- Seals the sheet lid of an electronics box, cast into a robot's base, against dust and splashes.
- Datum: the middle of the box. Its rim is 327 × 710 mm outside with 40 mm corner radii, 20 mm wide, and left as cast.
- The lid is 3 mm steel, 1 mm smaller than the rim all round.
- Eight M6 screws pass through at ±153.5 mm across and ±100 and ±300 mm along.
- The lid comes off for service on hired machines, so the seal must survive being opened.
- Quantity: 400 a year.

An as-cast rim isn't flat, and a 3 mm lid bends between its screws, which lie up to 200 mm apart. A hard gasket would leak there. Closed-cell foam follows both and soaks up no water. I take it 3 mm thick and squeeze it to 2, so a third of its thickness is there to fill hollows. Nothing in the joint stops the lid at 2 mm, so each M6 screw, whose pitch is 1 mm, gets one turn past first touch, in thread locker.

It is one closed frame, since joints at the corners would be the first leaks. A steel-rule die cuts the outline, window and holes in one stroke. The outline, 325 × 708 mm, matches the lid; the 287 × 670 mm window follows the rim's inner edge. That leaves a band 19 mm wide. The 6.6 mm screw holes keep 5.7 mm of foam outside and 6.7 mm inside, so the seal runs unbroken past every screw.

The short sides need a screw of their own. With the brief's eight alone, there is none between the corners, 307 mm apart, and even soft foam, pressing back with some 40 kPa, lifts the lid there by about 0.7 mm. That leaves about 0.3 mm of squeeze, too little for an as-cast rim. So the gasket has two more holes, one in the middle of each short side, at 0 across and ±345 mm along. Half the span cuts the lift to less than a quarter, under 0.2 mm, and over 0.8 mm of squeeze stays. I ask the lid's designer for two 6.6 mm holes at these places, and the base's designer for two M6 threads in the rim, 14 mm deep like the other eight.

The model, in build123d:

```python
"""Lid gasket.

The origin lies on the robot's waist axis, so the middle of the box is at x = -563.5, y = 0.
x runs across the box, y along it, and the gasket's underside is on z = 0.
"""

import math
from build123d import *

LEAD_IN = 1
CLEAR = {3: 3.4, 4: 4.5, 5: 5.5, 6: 6.6, 8: 9, 10: 11, 12: 13.5, 16: 17.5, 24: 28}
BOX_BACK = -731
BOX_FRONT = -400
BOX_HALF = 355
BOX_WALL = 20
GASKET_T = 3
Z = Vector(0, 0, 1)


def polar(r, angle):
    return r * math.cos(math.radians(angle)), r * math.sin(math.radians(angle))


def corners(x0, x1, y0, y1, r):
    """The four corner circles of a rounded rectangle."""
    (x0, x1), (y0, y1) = sorted((x0, x1)), sorted((y0, y1))
    return [(x1 - r, y0 + r, r), (x1 - r, y1 - r, r), (x0 + r, y1 - r, r), (x0 + r, y0 + r, r)]


def belt(circles, inset=0):
    """The outline that a belt takes anticlockwise round circles (x, y, r); a negative r is a hollow."""
    circles = [(Vector(x, y), r - inset) for x, y, r in circles]
    normals = []
    for (a, ra), (b, rb) in zip(circles, circles[1:] + circles[:1]):
        normals.append(math.degrees(math.atan2((b - a).Y, (b - a).X) - math.acos((ra - rb) / (b - a).length)))
    edges = []
    for k, (c, r) in enumerate(circles):
        start, (d, rd) = normals[k - 1], circles[(k + 1) % len(circles)]
        sweep = (normals[k] - start) % 360 - 360 * (r < 0)
        arc = [c + Vector(polar(r, start + sweep * t)) for t in (0, 0.5, 1)]
        edges += [Edge.make_three_point_arc(*arc), Edge.make_line(arc[2], d + Vector(polar(rd, normals[k])))]
    return Wire(edges)


def section(points):
    """The half section of a round piece from corners (r, z) or (r, z, fillet), to revolve about Z."""
    face = Face(Wire.make_polygon([(p[0], 0, p[1]) for p in points]))
    for r, z, radius in (p for p in points if len(p) == 3):
        face = face.fillet_2d(radius, [face.vertices().sort_by_distance((r, 0, z))[0]])
    return face


def round_body(points, at=(0, 0, 0), out=Z):
    return Plane(at, z_dir=out) * Solid.revolve(section(points), 360, Axis.Z)


def stepped(steps, bore=0, lead=LEAD_IN):
    """Corners of a shaft or ring from steps (d, z0, z1), with a lead-in on every outer corner."""
    points = []
    for k, (d, z0, z1) in enumerate(steps):
        rises, falls = k == 0 or steps[k - 1][0] < d - 2 * lead, k == len(steps) - 1 or steps[k + 1][0] < d - 2 * lead
        points += [(d / 2 - lead, z0), (d / 2, z0 + lead)] if rises and lead else [(d / 2, z0)]
        points += [(d / 2, z1 - lead), (d / 2 - lead, z1)] if falls and lead else [(d / 2, z1)]
    r, z0, z1 = bore / 2, steps[0][1], steps[-1][2]
    return points + ([(r + lead, z1), (r, z1 - lead), (r, z0 + lead), (r + lead, z0)] if bore and lead else [(r, z1), (r, z0)])


def cut_room(c):
    r = c.d / 2
    if c.kind == "groove":
        return round_body(stepped([(c.d, -c.depth, 0.5)], c.inner, 0), c.at, c.out)
    if c.kind in ("bore", "lead-in"):
        points = [(r + LEAD_IN, 0), (r, -LEAD_IN), (r, -c.depth), (0, -c.depth)]
    elif c.kind == "spot" or c.through:
        points = [(r, 0.5), (r, -c.depth), (0, -c.depth)]
    else:
        core = c.drill / 2
        points = [(r, 0.5), (r, -c.depth), (core, -c.depth), (core, -c.drilled), (0, -c.drilled - core * math.tan(math.radians(31)))]
    return round_body([(0, points[0][1]), *dict.fromkeys(points)], c.at, c.out)


def machine(features):
    """Takes a piece's machined features out of the part being built."""
    add([cut_room(c) for group in features.values() for c in group if c.kind != "face"], mode=Mode.SUBTRACT, clean=False)


LID_SCREWS = [(x, y) for x in (BOX_BACK + 14, BOX_FRONT - 10) for y in (-300, -100, 100, 300)]
LID_SCREWS += [((BOX_BACK + 4 + BOX_FRONT) / 2, s * (BOX_HALF - 10)) for s in (-1, 1)]  # these hold the lid down in the middle of its short sides
PANEL_HALF = 230
PANEL_Z = (40, 195)
PANEL_SCREWS = [(y, z) for y in (-PANEL_HALF + 12, 0, PANEL_HALF - 12) for z in (PANEL_Z[0] + 10, PANEL_Z[1] - 10)]
PANEL_PLAN, PANEL_WINDOW = corners(-PANEL_HALF, PANEL_HALF, *PANEL_Z, 8), corners(-PANEL_HALF + 24, PANEL_HALF - 24, PANEL_Z[0] + 19, PANEL_Z[1] - 19, 12)
BOX_PLAN = corners(BOX_BACK + 4, BOX_FRONT, -BOX_HALF, BOX_HALF, 40)


def blank(outline, holes=(), windows=()):
    """A flat face from an outline, round holes (x, y, d) and windows."""
    return Face(outline, [Wire.make_circle(d / 2, Plane((x, y, 0))) for x, y, d in holes] + [belt(w) for w in windows])


def flat(face, thickness, features=None):
    with BuildPart() as p:
        extrude(face, thickness, dir=Z)
        if features:
            machine(features)
    return p.part


GASKETS = {"lid": ([(x, y, r - 1) for x, y, r in BOX_PLAN], [(x, y, r - BOX_WALL) for x, y, r in BOX_PLAN], LID_SCREWS), "plate": (PANEL_PLAN, PANEL_WINDOW, PANEL_SCREWS)}  # outline, window, screws


def gasket(outline, window, screws):
    return flat(blank(belt(outline), [(x, y, CLEAR[6]) for x, y in screws], [window]), GASKET_T)


result = gasket(*GASKETS['lid'])
```
